- One sheet of a 50 mm long motor stator that is also the motor's outer wall.
- Datum: the motor's axis.
- Rotor: four poles, 49 across, turning with a 0.5 mm gap; about 0.75 T in the gap under each 70° magnet.
- Winding: 18 coils, two coil sides to a slot, each 55 turns of 0.63 mm wire, put in by hand through the slot's mouth. Insulation 0.25 thick lines the slot.
- End shields: 96 square, 120 over the cut corners.
- Four M5 tie screws pass on a 102 mm circle, on the diagonals.
- Two 4 mm dowels at (44, 33) and (-44, -33) must grip and make electrical contact.
- The sheets are joined along the outside corners, and nothing may stand proud there.
- Field up to 100 Hz.
- 300,000 a year.

At 100 Hz, 0.5 mm M400-50A keeps iron losses modest. With 300,000 sheets a year, a progressive die is the natural tool; the screw holes are punched first and pilot the strip.

The bore is 50. Eighteen teeth have parallel sides 4.2 apart, so the flux stays even along them: 0.75 x 8.73 / 4.2 = 1.6 T. Outside the slots at least 9 mm of iron remains, at about 1.3 T.

Each slot is about 90 mm² and takes 110 wires with 34 mm² of copper. A 38% fill can be wound in by hand. The 2.2 mm mouth passes the wire but keeps the tooth tips wide, and 1.5 mm radii spare the liner.

The dowel holes are 3.96, so the pins bite the bare punched edges. Each corner has a groove 1.5 deep, in which a weld bead 1.1 high stays 0.4 below the surface. The model shows the sheet as punched, before welding, and the groove's floor is flat, 1.5 deep all across: on a floor that already had the bead's shape, only 0.4 deep at the middle, the weld would stand 0.7 proud.

The model, in CadQuery:

```python
"""Stator lamination."""

import math
import cadquery as cq

FRAME, FRAME_CORNERS = 96, 120  # over the flats, over the cut corners
SHEET_T = 0.5
PRESS = 0.04
TIE_PCD = 102
TIE_HOLE_D = 5.5
DOWEL_D = 4
DOWEL_AT = [(44, 33), (-44, -33)]
STATOR_BORE, SLOTS, TOOTH_W, SLOT_MOUTH, SLOT_LIP, SLOT_TOP, SLOT_BOTTOM, SLOT_R = 50, 18, 4.2, 2.2, 26, 26.5, 39, 1.5
SLOT_PITCH = 360 / SLOTS
SEAM_W, SEAM_DEPTH, SEAM_FLOOR_W = 7, 1.5, 5  # the groove for the weld in each corner


def slope(degrees):
    return math.tan(math.radians(degrees))


def polar(radius, degrees):
    return radius * math.cos(math.radians(degrees)), radius * math.sin(math.radians(degrees))


def four(pitch_circle, first=45):
    return [polar(pitch_circle / 2, first + 90 * k) for k in range(4)]


def octagon(flats, over_corners, thickness):
    corners = cq.Workplane("XY").rect(over_corners, over_corners).extrude(thickness).rotate((0, 0, 0), (0, 0, 1), 45)
    return cq.Workplane("XY").rect(flats, flats).extrude(thickness).intersect(corners)


def slot_half(u, inset=0):
    """Half the width of a slot at u from the axis, between teeth with parallel sides."""
    return u * slope(SLOT_PITCH / 2) - (TOOTH_W / 2 + inset) / math.cos(math.radians(SLOT_PITCH / 2))


def slot_cutter(side, radius):
    """A slot on +x from the points of its upper side, with a round bottom."""
    outline = [(u, -v) for u, v in side] + side[::-1]
    return cq.Workplane("XY").polyline(outline).close().extrude(SHEET_T).edges("|Z and >X").fillet(radius)


def around(tool, count, first=0):
    """Copies of a tool turned about the axis."""
    return cq.Workplane("XY").polarArray(0, first, 360, count).eachpoint(lambda loc: tool.val().moved(loc))


SLOT_SIDE = [(STATOR_BORE / 2 - 1, SLOT_MOUTH / 2), (SLOT_LIP, SLOT_MOUTH / 2), (SLOT_TOP, slot_half(SLOT_TOP)), (SLOT_BOTTOM, slot_half(SLOT_BOTTOM))]
SHEET_DOWEL_D = DOWEL_D - PRESS  # the dowels bite the bare punched edges, and so earth the stack


def stator_blank():
    edge = FRAME_CORNERS / 2  # each corner groove is punched with a flat floor, which leaves room for the weld's bead
    seam = (
        cq.Workplane("XY")
        .polyline([(edge - SEAM_DEPTH, SEAM_FLOOR_W / 2), (edge, SEAM_W / 2), (edge + 1, 0), (edge, -SEAM_W / 2), (edge - SEAM_DEPTH, -SEAM_FLOOR_W / 2)])
        .close()
        .extrude(SHEET_T)
    )
    return octagon(FRAME, FRAME_CORNERS, SHEET_T).cut(around(seam, 4, 45))


bore = cq.Workplane("XY").circle(STATOR_BORE / 2).extrude(SHEET_T)
tie_holes = cq.Workplane("XY").pushPoints(four(TIE_PCD)).circle(TIE_HOLE_D / 2).extrude(SHEET_T)
dowel_holes = cq.Workplane("XY").pushPoints(DOWEL_AT).circle(SHEET_DOWEL_D / 2).extrude(SHEET_T)

sheet = (
    stator_blank()
    .cut(bore)
    .cut(around(slot_cutter(SLOT_SIDE, SLOT_R), SLOTS))
    .cut(tie_holes)
    .cut(dowel_holes)
)

result = sheet
```
